- The driven rear tyre of a 660 g toy stunt car, which rears up by the grip of its two rear tyres.
- Distances along the axle count from the car's mid-plane, in mm.
- Rim: a drum from 56.6 to 79.8, radius 43.0 at the inner end and 42.75 at the outer. Inside its front edge, at radius 41, it is open down to a web at 76.
- A trim disc of radius 35.3 lies on the web, with its face at 77.5; it must stay visible and removable.
- Room: gear housing face at 52.1; wheel arch of radius 48.5.
- Rolling radius about 46.
- Load: 3.2 N of weight, 0.21 N m at stall, and landings. Friction on a hard floor should reach 0.8.
- It must go on by hand and stay on without adhesive.
- 120,000 a year.

Grip and a hold without glue both point to a soft, stretchy material, so the tyre is injection moulded in TPE.

Its bore is 1 mm smaller in radius than the drum along the whole width, a stretch of 2.4%. A 0.4 mm bead reaches behind the drum's inner edge, and a 2.2 mm side wall covers the front edge down to radius 35.5, just outside the disc. The tyre can't walk off either way.

It is moulded 92 mm across. The stretch adds nearly 1 mm to the radius, which leaves about 1.6 mm to the arch.

The tread has two rows of 96 ribs, 0.9 mm high and staggered by half a pitch. The mould parts between the rows, so each row draws straight out without slides, and the soft tyre strips off the core over its bead and lip.

The part in FreeCAD (millimetres):

```python
"""Tyre."""

import math
import FreeCAD as App
import Part
from FreeCAD import Vector

PIN_DRAFT = 0.6
REAR_R = 46
TYRE_IN, TYRE_OUT, TYRE_T, TYRE_LIP, TYRE_RIBS, RIB_H = 55, 82, 2.2, 35.5, 96, 0.9
TYRE_STRETCH = 0.022  # a tyre's bore is moulded this share under its rim
RIM_IN = 56.6
RIM_OUT = 79.8
RIM_WEB = 76


def turned(radius, angle):
    return Vector(radius * math.cos(math.radians(angle)), radius * math.sin(math.radians(angle)), 0)


def slope(angle):
    return math.tan(math.radians(angle))


def beside(points, by):
    """The closed line that runs at a distance to the left of the given one."""
    out = []
    for k, p in enumerate(points):
        before = (p - points[k - 1]).normalize()
        after = (points[(k + 1) % len(points)] - p).normalize()
        middle = (before + after).normalize()
        out.append(p + Vector(-middle.y, middle.x, 0) * (by / middle.dot(before)))
    return out


def prism(points, start, end, draft):
    """The counterclockwise outline drawn from start to end along Z; it narrows on its way."""
    low = [Vector(p.x, p.y, start) for p in points]
    high = [Vector(p.x, p.y, end) for p in beside(points, abs(end - start) * slope(draft))]
    sides = [(low[k - 1], low[k], high[k], high[k - 1]) for k in range(len(low))]
    faces = [Part.Face(Part.makePolygon([*corners, corners[0]])) for corners in (low, high, *sides)]
    return Part.makeSolid(Part.makeShell(faces))


def turning(points, corner, radius):
    """A profile of (radius, height) points with one corner rounded, revolved around Z."""
    points = [Vector(x, 0, z) for x, z in points[corner:] + points[:corner]]
    p = points[0]
    back = (points[-1] - p).normalize()
    ahead = (points[1] - p).normalize()
    half = back.getAngle(ahead) / 2
    start = p + back * (radius / math.tan(half))
    end = p + ahead * (radius / math.tan(half))
    middle = p + (back + ahead).normalize() * (radius / math.sin(half) - radius)
    arc = Part.Arc(start, middle, end).toShape()
    lines = Part.makePolygon([end, *points[1:], start])
    face = Part.Face(Part.Wire([arc, *lines.Edges]))
    return face.revolve(Vector(0, 0, 0), Vector(0, 0, 1), 360)


TREAD_R = REAR_R - RIB_H
DRUM_R = TREAD_R - TYRE_T
TYRE_MID = (TYRE_IN + TYRE_OUT) / 2


def tread(end, phase):
    """One of the two staggered rows of ribs, from the tyre's middle to its shoulder."""
    corners = ((-0.3, TREAD_R), (-0.2, REAR_R), (0.2, REAR_R), (0.3, TREAD_R))
    return prism([turned(r, (k + phase + part) * 360 / TYRE_RIBS) for k in range(TYRE_RIBS) for part, r in corners], TYRE_MID, end, PIN_DRAFT)


wall, bore = TYRE_OUT - 2, round(DRUM_R * (1 - TYRE_STRETCH), 1)
tyre = tread(wall, 0.25).fuse(tread(TYRE_IN, 0.75)).removeSplitter()

side = turning([(0, wall), (TREAD_R - 0.2, wall), (TREAD_R - 0.3, TYRE_OUT), (0, TYRE_OUT)], 2, 1.8)
tyre = tyre.fuse(side).removeSplitter()

room = turning([(0, TYRE_IN), (bore - 0.4, TYRE_IN), (bore - 0.4, RIM_IN), (bore, RIM_IN), (bore - 0.25, RIM_OUT), (TYRE_LIP + 2.2, RIM_OUT),
                (TYRE_LIP + 1.9, RIM_WEB + 1.8),
                (TYRE_LIP, RIM_WEB + 1.8), (TYRE_LIP + 0.6, TYRE_OUT), (TYRE_LIP + 4, TYRE_OUT), (TYRE_LIP + 4, TYRE_OUT + 1), (0, TYRE_OUT + 1)], 8, 1.6)
tyre = tyre.cut(room).removeSplitter()

result = tyre
Part.show(result)
```
